A gripper finger is needed, 3,000 a year, that slides 4 mm in a rail and carries the customer's jaw. Its datum is the point where a pressed-in drive pin, with a 3 mm shank and 3.98 mm across the flats of its head, enters the back; x points outward, y rearward. The rail's channel is 9.2 mm wide, and two rows of six 2 mm balls run at y = -1.6, z = ±4.3, lagging the finger by up to 2 mm. A thin plate on each end, held by two M1.4 screws 4.2 mm apart, keeps them in. With its plates, the sliding part may reach from x = -5 to 15, and the tip may reach y = -32. Jaws have 8 mm seats and two M3 screws 7 mm apart; up to 104 N acts midway between them. A dust cover may later grip the finger ahead of the rail. The furnace cools in air only.

Balls roll directly on the finger, so it is stainless 420, hardened in air to 55 HRC. It is milled from flat bar and tapped soft, then ground on tracks, jaw faces, keyway and pin hole.

The slider is 15.1 mm long. A closed row takes 12 mm, which leaves 3.1 mm for the 2 mm of lag. The tracks are Gothic arches of 1.04 mm radius, with a cone at each end to lead the balls in.

A keyway, 4 mm wide and 0.8 deep, runs along the back and holds the drive pin square by its flats. The inner plate's screw holes stop 0.66 mm short of the pin's hole, so the press fit must be light.

The blade is 5 x 8 mm, with both M3 threads right through. A groove round it, 0.9 mm deep, takes the dust cover's lip. Bending there is 104 x 9.7 / 10.6 mm³ = 95 MPa.

The part in FreeCAD (millimetres):

```python
"""Finger."""

import math

import FreeCAD as App
import Part
from FreeCAD import Vector

EDGE = 0.2
LEAD_IN = 0.3
DRILL_POINT = 140
M1_4 = (1.4, 0.3, 1.1)
M3 = (3, 0.5, 2.5)
BALL_D = 2
RACE_Y, RACE_Z = -5.2, 4.3
ARCH_R, CONTACT_ANGLE = 0.52 * BALL_D, 45  # Gothic arches; at the worst load an end ball carries under half of its ISO 14728-2 static rating at 55 HRC
SLIDER_Y = -3.6
SLIDER_IN, SLIDER_OUT, SLIDER_T, FINGER_W = -3.8, 11.3, 5.5, 8
BLADE_IN, BLADE_T, FINGER_L = 3.4, 5, 26.5
BLADE_OUT = BLADE_IN + BLADE_T
ROOT_R, SLIDER_CHAMFER, TIP_CHAMFER, FLANK_CHAMFER = 1, 0.5, 0.4, 0.3
NECK_Y, NECK_W, NECK_R, NECK_DEPTH = -10.7, 2.2, 0.75, 0.9
JAW_HOLE_TIP, JAW_HOLE_PITCH, JAW_HOLE_CHAMFER = 3, 7, 0.4
JAW_HOLES_Y = [JAW_HOLE_TIP + k * JAW_HOLE_PITCH - FINGER_L for k in range(2)]
PIN_HOLE_D = 3
KEYWAY_W, KEYWAY_DEPTH = 4, 0.8  # along the slider's back: it clocks the drive pin by the flats of its head
RACE_LEAD_IN, RACE_LEAD_ANGLE = 0.35, 30  # length and slope of the cone at each end of a raceway
RACE_MOUTH_R = BALL_D / 2 + RACE_LEAD_IN * math.tan(math.radians(RACE_LEAD_ANGLE))
PLATE_SCREW_Y, PLATE_SCREW_PITCH = -2.5, 4.2
PLATE_THREAD, PLATE_DRILL, PLATE_HOLE_CHAMFER = 1.85, 2.3, 0.1


def turned(profile):
    """A solid of revolution about z, from its (radius, z) points."""
    points = [Vector(r, 0, z) for r, z in profile]
    return Part.Face(Part.makePolygon(points + points[:1])).revolve(Vector(0, 0, 0), Vector(0, 0, 1), 360)


def bore(d, depth, chamfer=EDGE, through=False):
    """A hole from z = 0 down, chamfered at each mouth."""
    r = d / 2
    end = [(r, chamfer - depth), (r + chamfer, -depth)] if through else [(r, -depth)]
    return turned([(0, 0), (0, -depth), *end[::-1], (r, -chamfer), (r + chamfer, 0)])


def blind_hole(d, depth, drill_d, drill_depth, chamfer=EDGE):
    """A tapped or reamed blind hole from z = 0 down, with its pilot hole and the drill's point."""
    r, pilot = d / 2, drill_d / 2
    point = drill_depth + pilot / math.tan(math.radians(DRILL_POINT / 2))
    return turned([(0, 0), (0, -point), (pilot, -drill_depth), (pilot, -depth), (r, -depth), (r, -chamfer), (r + chamfer, 0)])


def raceways():
    """Both tracks along the rail, about the point between them: two Gothic arches hold each ball at four points."""
    offset = (ARCH_R - BALL_D / 2) * math.sqrt(0.5)
    corner_r = math.sqrt(ARCH_R**2 - offset**2) - offset

    def at(r, angle):
        a = math.radians(angle)
        return Vector(-SLIDER_OUT, r * math.cos(a), r * math.sin(a))

    arcs = []
    for k in range(4):
        contact = CONTACT_ANGLE + 90 * k
        arcs.append(Part.Arc(at(corner_r, contact - 45), at(BALL_D / 2, contact), at(corner_r, contact + 45)).toShape())
    track = Part.Face(Part.Wire(arcs)).extrude(Vector(2 * SLIDER_OUT, 0, 0))
    return [track.translated(Vector(0, 0, s * RACE_Z)) for s in (1, -1)]


def finger_outline():
    """Slider and blade, seen from above."""
    z = -FINGER_W / 2
    blade = Part.makePolygon([
        Vector(BLADE_IN, -SLIDER_T - ROOT_R, z),
        Vector(BLADE_IN, -FINGER_L + TIP_CHAMFER, z),
        Vector(BLADE_IN + TIP_CHAMFER, -FINGER_L, z),
        Vector(BLADE_OUT - TIP_CHAMFER, -FINGER_L, z),
        Vector(BLADE_OUT, -FINGER_L + TIP_CHAMFER, z),
        Vector(BLADE_OUT, -SLIDER_T - ROOT_R, z),
    ])
    slider = Part.makePolygon([
        Vector(BLADE_OUT + ROOT_R, -SLIDER_T, z),
        Vector(SLIDER_OUT - SLIDER_CHAMFER, -SLIDER_T, z),
        Vector(SLIDER_OUT, -SLIDER_T + SLIDER_CHAMFER, z),
        Vector(SLIDER_OUT, 0, z),
        Vector(SLIDER_IN, 0, z),
        Vector(SLIDER_IN, -SLIDER_T + SLIDER_CHAMFER, z),
        Vector(SLIDER_IN + SLIDER_CHAMFER, -SLIDER_T, z),
        Vector(BLADE_IN - ROOT_R, -SLIDER_T, z),
    ])
    mid = ROOT_R * (1 - math.sqrt(0.5))
    root_out, root_in = [
        Part.Arc(
            Vector(x, -SLIDER_T - ROOT_R, z),
            Vector(x + way * mid, -SLIDER_T - mid, z),
            Vector(x + way * ROOT_R, -SLIDER_T, z),
        ).toShape()
        for x, way in ((BLADE_OUT, 1), (BLADE_IN, -1))
    ]
    return Part.Face(Part.Wire(blade.Edges + [root_out] + slider.Edges + [root_in]))


def neck_bar():
    """A bar along z with rounded edges, centred on the origin, that cuts one side of the neck."""
    bar = Part.makeBox(2 * NECK_DEPTH, NECK_W, 2 * FINGER_W, Vector(-NECK_DEPTH, -NECK_W / 2, -FINGER_W))
    return bar.makeFillet(NECK_R, [e for e in bar.Edges if e.Length > 2 * FINGER_W - 0.01])


def slider_ends():
    """The stop plates' seats on a finger, inner then outer."""
    return [
        App.Placement(Vector(x, PLATE_SCREW_Y, 0), App.Rotation(Vector(0, 1, 0), Vector(0, 0, way), Vector(way, 0, 0), "ZXY"))
        for x, way in ((SLIDER_IN, -1), (SLIDER_OUT, 1))
    ]


def on_slider_ends(shape, points):
    """Copies of a shape at the given points of both seats."""
    return [
        shape.transformed((end * App.Placement(Vector(x, y, 0), App.Rotation())).toMatrix())
        for end in slider_ends()
        for x, y in points
    ]


jaw_hole = bore(M3[0], BLADE_T, JAW_HOLE_CHAMFER, through=True)
pin_hole = bore(PIN_HOLE_D, SLIDER_T - KEYWAY_DEPTH, LEAD_IN)
screw_hole = blind_hole(M1_4[0], PLATE_THREAD, M1_4[2], PLATE_DRILL, PLATE_HOLE_CHAMFER)

finger = finger_outline().extrude(Vector(0, 0, FINGER_W))
flank_edges = [e for e in finger.Edges if abs(abs(e.CenterOfMass.z) - FINGER_W / 2) < 1e-4]
finger = finger.makeChamfer(FLANK_CHAMFER, flank_edges)

# Neck round the blade for a dust boot, and the two raceways
bar = neck_bar()
for x in (BLADE_IN, BLADE_OUT):
    finger = finger.cut(bar.translated(Vector(x, NECK_Y, 0)))
cross_bar = bar.rotated(Vector(0, 0, 0), Vector(0, 1, 0), 90)
for s in (1, -1):
    finger = finger.cut(cross_bar.translated(Vector(BLADE_IN, NECK_Y, s * FINGER_W / 2)))
for track in raceways():
    finger = finger.cut(track.translated(Vector(0, RACE_Y - SLIDER_Y, 0)))

# Two M3 holes for the user's jaw
jaw_hole = jaw_hole.rotated(Vector(0, 0, 0), Vector(0, 1, 0), 90)
for y in JAW_HOLES_Y:
    finger = finger.cut(jaw_hole.translated(Vector(BLADE_OUT, y, 0)))

# Lead-ins of the raceways, and the drive pin's keyway with its own
lead_h = RACE_MOUTH_R / math.tan(math.radians(RACE_LEAD_ANGLE))
lead_in = Part.makeCone(0, RACE_MOUTH_R, lead_h, Vector(0, 0, -lead_h))
for cone in on_slider_ends(lead_in, [(RACE_Y - SLIDER_Y - PLATE_SCREW_Y, s * RACE_Z) for s in (1, -1)]):
    finger = finger.cut(cone)
half_keyway = [
    (KEYWAY_DEPTH, KEYWAY_W / 2 + EDGE),
    (0, KEYWAY_W / 2 + EDGE),
    (-EDGE, KEYWAY_W / 2),
    (-KEYWAY_DEPTH, KEYWAY_W / 2),
]
keyway = [Vector(-SLIDER_OUT, y, z) for y, z in half_keyway + [(y, -z) for y, z in half_keyway[::-1]]]
finger = finger.cut(Part.Face(Part.makePolygon(keyway + keyway[:1])).extrude(Vector(2 * SLIDER_OUT, 0, 0)))

# Drive pin, and the stop plates' screws
pin_hole = pin_hole.rotated(Vector(0, 0, 0), Vector(1, 0, 0), -90)
finger = finger.cut(pin_hole.translated(Vector(0, -KEYWAY_DEPTH, 0)))
for hole in on_slider_ends(screw_hole, [(0, s * PLATE_SCREW_PITCH / 2) for s in (1, -1)]):
    finger = finger.cut(hole)

result = finger
Part.show(result)
```
